Design the fixed core of a drone's rotor motor. It holds the stator, carries the shaft's two bearings and bolts to the motor pod. Quantity: 9,000 a year.

Heights are along the rotor axis, from the arm's axis. The pod's top face is at 14 mm. It is 2.5 mm thick, with a 22.2 mm central hole and four M3 screws coming up from below on a 14 mm radius. The stator has a 32 mm bore and sits from 22 to 37 mm. Its windings start at 19 mm radius and hang down to 18.5 mm. The spinning bell passes at 38.5 mm.

The bearings are 10 x 19 x 5 mm, with their outer ends at 12.5 and 38 mm. A wave spring, 0.8 mm high when loaded to 25 N, must preload them. The rotor pulls up with 101 N and the stator reacts 3 N m. The motor runs hot, in dusty air.

Everything here is round about one axis, so the part is turned from 6061 bar, tapped in a jig and anodised. Aluminium also leads the stator's heat into the pod.

Lift pulls the shaft upward, so the lower bearing sits under a shoulder that takes the 101 N. Its seat is 18.988 mm, a light press. The upper seat is 19.02 mm, so that outer ring can slide on the wave spring beneath it as the parts warm up. The bore between them narrows to 17 mm and forms both shoulders.

A 36 mm flange rests on the pod and gives the stator a 2 mm ledge at 22 mm. It passes inside the windings with 1 mm to spare. The stator is bonded to a 31.96 mm barrel. At 3 N m the bond carries 188 N over 1,500 mm², about 0.12 MPa.

Four blind M3 threads, 7 mm deep, take the pod's screws.

The part in CadQuery (millimetres):

```python
"""Stator carrier."""

import cadquery as cq

PITCH = {3: 0.5, 4: 0.7, 5: 0.8, 6: 1.0}
POD_TOP = 14
MOTOR_BEARING = (10, 19, 5)
FLOATING_SEAT = MOTOR_BEARING[1] + 0.02
PRELOAD_GAP = 0.8
CARRIER_FOOT, CARRIER_TOP, CARRIER_SPIGOT, CARRIER_D, CARRIER_SCREW_R = 12.5, 38, 22, 36, 14
STATOR_Z = 22
STATOR_BORE = 32
BEARING_SEAT = MOTOR_BEARING[1] - 0.012


def section(points):
    """The half section (radius, height) of a round piece."""
    return cq.Workplane("XZ").polyline(points).close()


def pilot_depth(d, depth):
    """How deep a tapped hole is drilled."""
    return depth + 3 * PITCH[d]


def drilled(d, depth):
    """What drills and taps take out."""
    r = d / 2
    core, deep = r - PITCH[d] / 2, pilot_depth(d, depth)
    shape = [(0, 0), (r, 0), (r, depth), (core, depth), (core, deep), (0, deep + 0.6 * core)]
    return section(shape).revolve(360, (0, 0, 0), (0, 1, 0))


CARRIER_OUTSIDE = [(STATOR_BORE / 2 - 0.5, CARRIER_TOP), (STATOR_BORE / 2 - 0.02, CARRIER_TOP - 1), (STATOR_BORE / 2 - 0.02, STATOR_Z),
                   (CARRIER_D / 2, STATOR_Z),
                   (CARRIER_D / 2, POD_TOP), (CARRIER_SPIGOT / 2 - 0.2, POD_TOP), (CARRIER_SPIGOT / 2 - 0.2, CARRIER_FOOT)]
CARRIER_WAIST_R = 8.5
PRELOAD_Z = CARRIER_TOP - MOTOR_BEARING[2] - PRELOAD_GAP
CARRIER_LOWER_SEAT = [(BEARING_SEAT / 2 + 0.3, CARRIER_FOOT), (BEARING_SEAT / 2, CARRIER_FOOT + 0.3), (BEARING_SEAT / 2, CARRIER_FOOT + MOTOR_BEARING[2])]
CARRIER_UPPER_SEAT = [(FLOATING_SEAT / 2 + 0.3, CARRIER_TOP), (FLOATING_SEAT / 2, CARRIER_TOP - 0.3), (FLOATING_SEAT / 2, PRELOAD_Z), (CARRIER_WAIST_R, PRELOAD_Z)]

screw_hole = drilled(3, 7).val()
CARRIER_HOLES = (
    cq.Workplane("XY", origin=(0, 0, POD_TOP))
    .polarArray(CARRIER_SCREW_R, 45, 360, 4)
    .eachpoint(lambda loc: screw_hole.moved(loc))
)

inside = [*CARRIER_LOWER_SEAT, (CARRIER_WAIST_R, CARRIER_FOOT + MOTOR_BEARING[2]), *CARRIER_UPPER_SEAT[::-1]]
carrier = (
    section(CARRIER_OUTSIDE + inside)
    .revolve(360, (0, 0, 0), (0, 1, 0))
    .cut(CARRIER_HOLES)
)

result = carrier
```
